Beginners will fly this 140 g toy quadcopter into walls. Each of its four corner rotors needs a guard. Origin: the rotor's axis at the deck's seat, x outward along the diagonal.

- Flat walls arrive from any direction within 45° of x and must not reach the blades.
- Blades: tips at 66 mm radius, 15.4 mm high; no part of a blade is lower than 9.8 mm.
- Nothing may reach more than 73 mm from the axis, toward either side of the craft's square.
- Deck: two 1.8 mm holes at y = ±7.5, 2.8 mm deep. A 1.7 x 12 mm tapping screw at x = 10.7 goes into a boss 5.7 mm down, with a pilot to 10.4 mm.
- A motor cover stands on the deck, 5.6 mm in radius. Its lug, 1.2 mm thick, lies under the guard at the screw.
- It must spring back after bumps and 1 m falls, and be replaceable with a screwdriver.
- 480,000 a year.

Nylon bends and springs back, so I mould the guard in PA6 as one piece.

Walls come from a 90° sector, so a rail of 97° covers it with a little over at each end. The rail is 2.3 x 2.6 mm at 71.3 mm radius, about 4 mm outside the blade tips. Rounded knobs 3.4 mm across blunt its ends; there the gap is 3.6 mm. The knobs reach 72.9 mm toward the craft's sides; at 4 mm across they would reach 73.2 mm, 0.2 mm too far.

Two struts at ±35° run out low, more than 5 mm under the blades, and bend up to the rail on a 17 mm radius. They taper from 4.4 to 3.2 mm in width and are about 2 mm thick. That makes them springy: a firm push can bring the rail onto the blades, and how hard a bump is allowed has to be tested.

A half collar fits round the cover. Two 1.6 mm pegs stop it from turning, so one screw is enough. Its head sits in a recess at 2.2 mm, which gives 4.1 mm of thread in the boss.

The part in CadQuery (millimetres):

```python
"""Guard. A rail with knobbed ends on two struts, from a collar that two pegs and a screw hold on the deck.

Heights count from the ground under the standing craft: the deck's seat, the brief's origin, is at z = 53.8 (PLINTH_Z).
"""

import math
import cadquery as cq

GUARD_R, GUARD_Z, GUARD_HALF_ARC, RAIL, KNOB_D = 71.3, 67, 48.5, (2.3, 2.6), 3.4  # knobs 4 across would reach 73.2 toward the craft's sides
STRUT_ANGLE, STRUT_Z, STRUT_KNEE_Z, STRUT_BEND_R, STRUT_T, STRUT_WIDTHS = 35, 56.25, 54.8, 17, 2.3, (4.4, 3.2)
COLLAR_R, COLLAR_Z, COLLAR_TOP_Z = 8.9, 55, 57.5
KNOBS = [(GUARD_R * math.cos(math.radians(GUARD_HALF_ARC)), s * GUARD_R * math.sin(math.radians(GUARD_HALF_ARC))) for s in (-1, 1)]
TIP_SCREW_X, PEG_Y, PEG_D, PEG_L = 10.7, 7.5, 1.6, 2.4
COVER_R = 5.55
PLINTH_Z = 53.8
LEAD_IN = 0.3
GUARD_CLEAR_D = 1.9


def slope(degrees):
    return math.tan(math.radians(degrees))


def strut_line():
    """A strut's middle line as (radius, height, slope): falling a little from the collar, then a bend up to the rail."""
    turn = math.acos(1 - (GUARD_Z - STRUT_KNEE_Z) / STRUT_BEND_R)
    root, knee = COLLAR_R - 2, GUARD_R - 0.7 - STRUT_BEND_R * math.sin(turn)
    level = [(root + (knee - root) * k / 10, STRUT_KNEE_Z + (STRUT_Z - STRUT_KNEE_Z) * (1 - k / 10) ** 1.5, 0) for k in range(10)]
    return level + [(knee + STRUT_BEND_R * math.sin(a), STRUT_KNEE_Z + STRUT_BEND_R * (1 - math.cos(a)), a) for a in (turn * k / 5 for k in range(6))]


line = strut_line()
sections = []
for k, (r, z, a) in enumerate(line):
    width = STRUT_WIDTHS[0] + (STRUT_WIDTHS[1] - STRUT_WIDTHS[0]) * k / (len(line) - 1)
    section = cq.Face.makePlane(STRUT_T - 0.4 * a / line[-1][2], width)
    section = section.fillet2D(0.6, section.Vertices()).clean()
    plane = cq.Plane(origin=(r, 0, z), xDir=(0, 1, 0), normal=(math.cos(a), 0, math.sin(a)))
    sections.append(section.moved(cq.Location(plane)).outerWire())
strut = cq.Workplane(obj=cq.Solid.makeLoft(sections))

knob = (
    cq.Workplane()
    .cylinder(KNOB_D, KNOB_D / 2)
    .edges("%CIRCLE")
    .fillet(0.8)
    .rotate((0, 0, 0), (0, 0, 1), 180)  # turns the cylinder's seam away from the rail's outer face, or they don't join cleanly
)

# a locating pin with a lead-in at its tip, under a round that reaches into the collar
tip_z = PLINTH_Z - PEG_L
peg = (
    cq.Workplane("XZ")
    .polyline([
        (0, tip_z),
        (PEG_D / 2 - LEAD_IN * slope(30), tip_z),
        (PEG_D / 2, tip_z + LEAD_IN),
        (PEG_D / 2, PLINTH_Z),
        (1.6, PLINTH_Z),
        (1.6, COLLAR_Z + 1),
        (0, COLLAR_Z + 1),
    ])
    .close()
    .revolve(360, (0, 0, 0), (0, 1, 0))
)

rail = (
    cq.Workplane("XZ")
    .placeSketch(cq.Sketch().rect(*RAIL).vertices().fillet(0.7).reset().moved(cq.Location((GUARD_R, GUARD_Z, 0))))
    .revolve(2 * GUARD_HALF_ARC, (0, 0, 0), (0, 1, 0))
    .rotate((0, 0, 0), (0, 0, 1), -GUARD_HALF_ARC)
)

collar_h = COLLAR_TOP_Z - COLLAR_Z
inner_r = COVER_R + 0.2
guard = (
    cq.Workplane(origin=(0, 0, COLLAR_Z))
    .moveTo(0, -COLLAR_R)
    .threePointArc((COLLAR_R, 0), (0, COLLAR_R))
    .lineTo(0, inner_r)
    .threePointArc((inner_r, 0), (0, -inner_r))
    .close()
    .extrude(collar_h)
)
ears = cq.Workplane(origin=(0, 0, COLLAR_Z)).pushPoints([(0, PEG_Y), (0, -PEG_Y)]).circle(1.7).extrude(collar_h)
screw_boss = cq.Workplane(origin=(TIP_SCREW_X, 0, COLLAR_Z)).circle(2.7).extrude(collar_h)
guard = guard.union(ears).union(screw_boss)
for s in (-1, 1):
    guard = guard.union(peg.translate((0, s * PEG_Y, 0)))
guard = guard.union(rail)
for s in (-1, 1):
    guard = guard.union(strut.rotate((0, 0, 0), (0, 0, 1), s * STRUT_ANGLE))
for x, y in KNOBS:
    guard = guard.union(knob.translate((x, y, GUARD_Z)))

knob_holes = cq.Workplane(origin=(0, 0, GUARD_Z + 0.4)).pushPoints(KNOBS).circle(0.6).extrude(2.6)
screw_hole = cq.Workplane(origin=(TIP_SCREW_X, 0, COLLAR_Z)).circle(GUARD_CLEAR_D / 2).extrude(collar_h)
screw_head = cq.Workplane(origin=(TIP_SCREW_X, 0, COLLAR_Z + 1)).circle(3.5 / 2).extrude(collar_h - 1)

result = guard.cut(knob_holes).cut(screw_hole).cut(screw_head)
```
